Damp cabinet air must be kept out of the cooling domes, where it would turn to frost on the coil. We need something to close each dome's mouth, which faces down.

Take the dome's flange as the datum, heights upward. The mouth's bore is 103.4 mm. The coil's lowest turn starts at 22.8 mm. Two copper tails, 6.35 mm across, come straight down through the mouth, 16 mm to one side of the axis and 26 mm to the other. They are already brazed to their pipes when this piece goes on, so it can't be threaded over their ends. The pipes' lagging begins 6 mm below the flange and should meet this piece.

It works between −10 °C and room temperature, carries nothing but itself, and is fitted by hand without glue. Two per machine, 6,000 a year.

A soft foam plug insulates, holds itself by its squeeze and goes in by hand. It is moulded in one piece.

The plug is 104.5 mm across at the bottom and 103.8 mm at the top, so it enters the 103.4 mm bore easily and tightens as it is pushed home. It reaches from 6 mm below the flange, where the lagging meets it, to 13 mm above. That is 19 mm of foam, with almost 10 mm left under the coil.

The two holes are 6 mm, a little under the tube's 6.35 mm, so the foam closes on the copper. A knife cut runs from each hole to the edge, both on the same side. Opened there by hand, the plug slips sideways over the brazed tails.

The cuts are made after moulding and take no foam away. Slits moulded 2.5 mm wide would let damp air in. Where the bore grips, they would be 2.1 to 2.3 mm wide. The bore takes at most 0.8 mm off the plug's diameter, which is 2.5 mm off its girth, so at least 1 mm of each slit would stay open.

A knife cut has no width to close. Even at the plug's top the bore takes 0.4 mm off the diameter, over 1 mm off the girth, and all of that presses the cut faces together. Only right beside the copper, which is 0.35 mm thicker than its hole, may a cut part a little. The lagging must therefore be wound close up against the plug, where its end covers that spot. The model below has the holes only, as the cuts remove nothing.

CAD program (OpenSCAD, mm):

```openscad
// Insulation.

$fn = 96;

DRAFT = 1;
DOME_D = 105;
LEAD_R = 16;
LEAD_OUT = 10;
INLET_X = -LEAD_R;  // the coil's tails, from the dome's middle
OUTLET_X = LEAD_R + LEAD_OUT;
PLUG_BELOW = 6;

eps = 0.01;

module plug() {
    h = PLUG_BELOW + 13;
    r = (DOME_D - 0.5) / 2;

    translate([0, 0, -PLUG_BELOW])
        difference() {
            cylinder(h = h, r1 = r, r2 = r - h * tan(DRAFT), $fn = 360);

            // holes for the coil's tails
            for (x = [INLET_X, OUTLET_X])
                translate([x, 0, -eps])
                    cylinder(h = h + 2 * eps, r = 3);
        }
    // after moulding, a knife cuts from each hole straight to the edge at -y and takes no foam away,
    // so that the plug slips over the tails once they are brazed
}

plug();
```
